Customers bolt their grippers to this last piece of a 180 kg robot arm.

Datum: the output face of the wrist's reducer, on its axis.
- Reducer: output disc 126 mm across, standing 8 mm proud of a fixed case 192 mm across. Eight M10 threads on a 78 mm circle.
- Tool side to ISO 9409-1-160-6-M10: six M10 on 160 mm, centring bore 100 H7, 8 mm deep, and a 10 H7 pin hole on the 160 mm circle.
- Tool face no more than 35 mm from the datum.
- A zeroing gauge's pin, 4 mm across, meets the rim at radius 100, 4 mm ahead of the datum and 90° anticlockwise from the tool pin as seen from the tool.
- Peak torque 1,400 N m about the axis. Threads are reused often.

100 a year.

Often-used threads and shock torque ask for tough steel. 42CrMo4 bar is turned in two chuckings, so that each side's centring is cut with its own face, then drilled on the mill and blackened.

The disc is 200 mm across, and its tool face lies 30 mm from the reducer. At the back a 5 mm lip fits over the 126 mm output disc and still clears the fixed case by 3 mm.

Eight M10 screws of class 10.9 hold it from the floor of the centring bore. Their heads are sunk 10.5 mm, which leaves 11.5 mm beneath them and keeps the bore free. At 45 kN each and a friction of 0.1 they carry 8 x 45 x 0.1 x 39 = 1,404 N m, just the peak, so the faces must be free of oil and the screws at full torque.

The tool threads are 23 mm deep. A small conical notch in the rim takes the gauge.

The part in CadQuery (millimetres):

```python
"""Tool flange."""

import cadquery as cq

PITCH = 1.5
CLEAR = 11  # ISO 273
SINK = 18  # counterbores for ISO 4762 heads
LEAD_IN = 0.8
CARRIER = 63

FLANGE_THICK, FLANGE_RIM = 30, 100
TOOL_PILOT = 50  # ISO 9409-1-160-6-M10
FLANGE_PROFILE = [
    (15, 0),
    (CARRIER, 0),
    (CARRIER, -5 + LEAD_IN),
    (CARRIER + LEAD_IN, -5),
    (FLANGE_RIM - 1, -5),
    (FLANGE_RIM, -4),
    (FLANGE_RIM, FLANGE_THICK - 1),
    (FLANGE_RIM - 1, FLANGE_THICK),
    (TOOL_PILOT + LEAD_IN, FLANGE_THICK),
    (TOOL_PILOT, FLANGE_THICK - LEAD_IN),
    (TOOL_PILOT, FLANGE_THICK - 8),
    (15, FLANGE_THICK - 8),
]

piece = cq.Workplane("XZ").polyline(FLANGE_PROFILE).close().revolve(360, (0, 0), (0, 1))

# carrier screws
piece = (
    piece.copyWorkplane(cq.Workplane("XY", origin=(0, 0, FLANGE_THICK - 8)))
    .polarArray(39, 22.5, 360, 8)
    .cboreHole(CLEAR, SINK, 10.5)
)

# tool screws, tool pin
piece = (
    piece.copyWorkplane(cq.Workplane("XY", origin=(0, 0, FLANGE_THICK)))
    .polarArray(80, 30, 360, 6)
    .hole(10 - PITCH, 23 + 2 * PITCH)
    .polarArray(80, 30, 360, 6)
    .hole(10, 23)
    .pushPoints([(80, 0)])
    .hole(10, 12)
)

# zero notch
notch = (
    cq.Workplane("XY", origin=(0, 0, 4))
    .polyline([
        (0, FLANGE_RIM - 3),
        (1, FLANGE_RIM - 3),
        (1, FLANGE_RIM - 2),
        (3.5, FLANGE_RIM + 0.5),
        (0, FLANGE_RIM + 0.5),
    ])
    .close()
    .revolve(360, (0, 0), (0, 1))
)

result = piece.cut(notch)
```
